Needed: the link that hangs an artificial foot from the wooden shin. Heights are in mm above the ankle axis.
- Two sintered bushes, 14 outside and 16 long, are pressed in on the ankle axis, to 33.6 over their ends. They take the side thrust.
- The foot's yoke leaves a gap 34 wide, with its floor 11.5 below the axis.
- The shin offers a hardwood seat at 14, in a channel 20.2 wide, with a 10.2 hole up to 47.
- On top lie 10.3 of washer and disc springs, then an M10 lock nut 11.4 high. They clamp with 5.8 kN.
- Loads: 2,200 N up at a full step; at toe-off, 1.65 kN down and 1.35 kN forward at the axis.
- 120 pieces a year.

Head and stem are one piece of C45, so no thread or weld lies at the corner where they meet. The stem is turned and threaded on the centre, then the head is milled and reamed.

The head is a 20 mm barrel round the axis, 33 mm long, with a flat top at 14 mm. The bushes stand out 0.3 mm at each end, so bronze and not steel rubs on the yoke. A 14 mm bore leaves 3 mm of wall, and the barrel clears the yoke's floor by 1.5 mm.

At toe-off the forward push acts 14 mm below the seat: 19 N m of tilt. The 4.1 kN left on the seat holds 4.1 × 10 = 41 N m, so the head does not tip. The clamp alone does not keep it quite flat: the load lies 19 / 4.1 = 4.6 mm ahead of the middle, outside the middle third (3.3 mm), so about 3 × (10 − 4.6) = 16 mm of the seat's 20 stay pressed and its back edge eases.

The stem ends at 71 mm, 2.3 mm past the nut. The clamp puts 5.8 kN on 58 mm² of M10 thread, 100 MPa.

The part in build123d (millimetres):

```python
"""Ankle T-piece."""

from collections import namedtuple
from build123d import *

THREAD_LEAD = 1
Bush = namedtuple("Bush", "bore outside length")
ANKLE_PIN_D = 10
BARREL_R = 10
BARREL_LENGTH = 33
ANKLE_BUSH = Bush(ANKLE_PIN_D, 14, 16)  # ISO 2795, sintered and filled with oil; two, whose ends take the side thrust
T_SEAT = 14
T_STEM_D = 10
T_STEM_TOP = 71
UP = (Align.CENTER, Align.CENTER, Align.MIN)


def t_outline():
    with BuildSketch() as outline:
        Circle(BARREL_R)
        Rectangle(2 * BARREL_R, T_SEAT, align=(Align.CENTER, Align.MIN))
    return outline.sketch


with BuildPart() as piece:
    extrude(Plane.XZ * t_outline(), BARREL_LENGTH / 2, both=True)
    Cylinder(T_STEM_D / 2, T_STEM_TOP, align=UP)  # M10 at its end
    chamfer(piece.edges().sort_by(Axis.Z)[-1], THREAD_LEAD)
    with Locations(Plane.XZ):
        Hole(ANKLE_BUSH.outside / 2)

result = piece.part
```
